Live wire leaves the hood of a winding drum at 11.5 m/s and climbs to a pulley; design the screen that stands on the hood and keeps people at the -y end and the -x side away from it. From the hood's top face, with y = 0 over the drum's axis, the hood's opening spans x = ±85 mm and y = -52 to +20 mm, and behind it a strip of hood remains from y = -58 mm. Hood and screen travel 75 mm each way along x, and can overrun to rubber buffers at 79 mm, while the wire and a 4 mm shutter stand still; the shutter lies 0.25 mm above the hood, has its rear edge at y = -52.5 mm and reaches out past the opening on both sides. The pulley's top is 116 mm up at its lowest and can rise 430 mm more. The wire meets the pulley at about y = 95 mm, and leaves the hood at y = +2 mm with the pulley down and at -50 mm with it fully up. Coolant drips everywhere; 60 a year.

The screen has to stand close behind a moving wire and let a fixed shutter slide beneath it. I bend it from 1.5 mm DC01 sheet, weld it to the hood and powder coat the whole.

The back plate is 251.5 mm wide, from x = -165 to +86.5 mm, and stands on the narrow strip behind the opening. Its inner face is at y = -53.5 mm, 1 mm from the shutter's edge.

On the -x side a wing 155 mm deep covers the wire from the hood to the pulley. It ends at y = 100 mm, 5 mm past the place where the wire meets the pulley. A wing that ended at y = 42 mm would cover the opening, but from there to the pulley a hand could reach the wire. On the +x side an 18 mm lip stiffens the free edge; its inner face lies at 85 mm, level with the opening's end. A lip at 76.5 mm would clear the wire's 75 mm sweep, but if the hood overruns to its buffers at 79 mm with the pulley high, the live wire would run into it. At 85 mm, 6 mm remain.

Both wings are cut away 5 mm at the foot, over their whole depth, which leaves 0.75 mm over the shutter.

The pulley's top is 116 + 430 = 546 mm above the hood when the pulley is fully up, so the screen is 550 mm high. At 306 mm it would reach the pulley's top only up to a rise of 190 mm, and with the pulley fully up 240 mm of the height would be bare. Beyond the wing, from the pulley on, the wire stays open. The wing's free top corner is rounded to 8 mm.

The part in FreeCAD (millimetres):

```python
"""Wire shield. Here z is measured from the floor: the hood's top face lies at 1110."""

import FreeCAD as App
import Part
from FreeCAD import Vector

SHEET = 1.5  # all covers; bent at an inside radius of one thickness
DRUM_HOOD_TOP = 1110
SHIELD_X, SHIELD_Y, SHIELD_TOP = (-165, 86.5), (-55, 100), 1660  # clears the wire at the buffers, and covers it up to the raised pulley
SHUTTER_T = 4


def upright_edges(shape, y):
    """The edges along z at a given y."""
    return [e for e in shape.Edges if e.BoundBox.ZLength > 1 and abs(e.CenterOfMass.y - y) < 1e-4]


(left, right), (back, front) = SHIELD_X, SHIELD_Y
corners = [
    (left, front),
    (left, back),
    (right, back),
    (right, back + 18),
    (right - SHEET, back + 18),
    (right - SHEET, back + SHEET),
    (left + SHEET, back + SHEET),
    (left + SHEET, front),
]
points = [Vector(x, y, DRUM_HOOD_TOP) for x, y in corners]
profile = Part.Face(Part.makePolygon(points + points[:1]))
shield = profile.extrude(Vector(0, 0, SHIELD_TOP - DRUM_HOOD_TOP))

# the bends, inside and outside
shield = shield.makeFillet(SHEET, upright_edges(shield, back + SHEET))
shield = shield.makeFillet(2 * SHEET, upright_edges(shield, back))

# the top front corner of the long wing
wing_corner = [
    e for e in shield.Edges
    if abs(e.CenterOfMass.y - front) < 1e-4 and abs(e.CenterOfMass.z - SHIELD_TOP) < 1e-4
]
shield = shield.makeFillet(8, wing_corner)

for x in SHIELD_X:  # the shutter passes under its wings
    shield = shield.cut(Part.makeBox(12, front - back, SHUTTER_T + 1, Vector(x - 6, back, DRUM_HOOD_TOP)))

result = shield.removeSplitter()
Part.show(result)
```
